A spraying drone's frame needs a transverse member at the front and another at the rear, 600 a year in all, each passing up to 250 N m of bending between left and right arms. In mm from its middle (x along, z up), a corner's tongue, 19.7 wide and 54.7 high, enters each end as far as x 94, with M6 bolt holes at x 104 and 132 and an 8 mm pin at 118, and leaves room to x 143.9; the bolts run from a deck at z 30 to a leg socket at z −30. At the front, tank screws (M4) pull on the aft face at x ±70, z 18, and deck props (M4) on the front face at x ±52, z 18 and −20, while at the rear M4 screw tips reach the top at x ±49, 1 mm aft of its centreline; everything gets wet with spray.

Deck and leg socket fix the height at 60 mm, and the tongue wants an inside just over 19.7 × 54.7 mm. Standard 25 × 60 × 2.5 mm box tube in 6063-T6 gives 20 × 55 mm. The tongue then nearly fills it, so the M6 bolts can clamp without crushing the walls. But those are nominal sizes: a height 0.3 mm under and walls 0.15 mm over, both ordinary for extrusions, leave 59.7 − 2 × 2.65 = 54.4 mm, and the tongue won't enter. The tube must be ordered with at least 19.8 × 54.8 mm inside, and each sawn end tried with a block of that size before drilling.

With its holes, the weakest section keeps about 4,500 mm³: 250,000 / 4,500 = 56 MPa, which is low for this alloy.

The tube is sawn to 286 mm, drilled in a jig and anodised. The M4 screws for tank and props have their heads inside the tube, so each 4.5 mm hole faces a 9 mm one in the opposite wall that lets screw and key through. Front and rear need different holes, but I drill the full set in every beam. That makes one jig and one spare.

CAD program (CadQuery, mm):

```python
"""Cross beam."""

import cadquery as cq

SIDES = (1, -1)
CLEAR = {3: 3.4, 4: 4.5, 5: 5.5, 6: 6.6, 8: 9}  # ISO 273 medium
ARM_Z = 502  # arm axes and the middle of the rails
BOX_W, BOX_H, BOX_WALL = 25, 60, 2.5  # rails and cross beams
BEAM_Y, BEAM_END = 258.5, 143
BEAM_BOLTS = (104, 132)
BEAM_PIN_X = sum(BEAM_BOLTS) / 2
BEAM_PIN_D = 8
LUG_X = 70
TANK_BOSS_Z = 520
PLUG_Y = 259.5
PLUG_SCREW_X = 49
RIB_X = 52
RIB_FOOT_SCREWS = (12, 50)

bolts = [(s * x, 0) for s in SIDES for x in BEAM_BOLTS]
pins = [(s * BEAM_PIN_X, 0) for s in SIDES]
plug_screws = [(s * PLUG_SCREW_X, PLUG_Y - BEAM_Y) for s in SIDES]
lugs = [(s * LUG_X, TANK_BOSS_Z - ARM_Z) for s in SIDES]
rib_screws = [(s * RIB_X, BOX_H / 2 - down) for s in SIDES for down in RIB_FOOT_SCREWS]


def box_tube(w, h, wall, half):
    return (
        cq.Workplane("XY")
        .box(2 * half, w, h)
        .edges("|X")
        .fillet(wall)
        .cut(cq.Workplane("XY").box(2 * half, w - 2 * wall, h - 2 * wall))
    )


top = cq.Workplane("XY", origin=(0, 0, BOX_H / 2))
back = cq.Workplane("XZ", origin=(0, BOX_W / 2, 0))
front = cq.Workplane("XZ", origin=(0, -BOX_W / 2, 0))

beam = (
    box_tube(BOX_W, BOX_H, BOX_WALL, BEAM_END)
    .copyWorkplane(top).pushPoints(bolts).circle(CLEAR[6] / 2).cutBlind(-BOX_H)
    .copyWorkplane(top).pushPoints(pins).circle((BEAM_PIN_D + 0.1) / 2).cutBlind(-BOX_H)
    .copyWorkplane(back).pushPoints(lugs).circle(CLEAR[4] / 2).cutBlind(BOX_WALL)
    .copyWorkplane(front).pushPoints(lugs).circle(9 / 2).cutBlind(-BOX_WALL)
    .copyWorkplane(front).pushPoints(rib_screws).circle(CLEAR[4] / 2).cutBlind(-BOX_WALL)
    .copyWorkplane(back).pushPoints(rib_screws).circle(9 / 2).cutBlind(BOX_WALL)
    .copyWorkplane(top).pushPoints(plug_screws).circle(CLEAR[4] / 2).cutBlind(-BOX_WALL)
)

result = beam
```
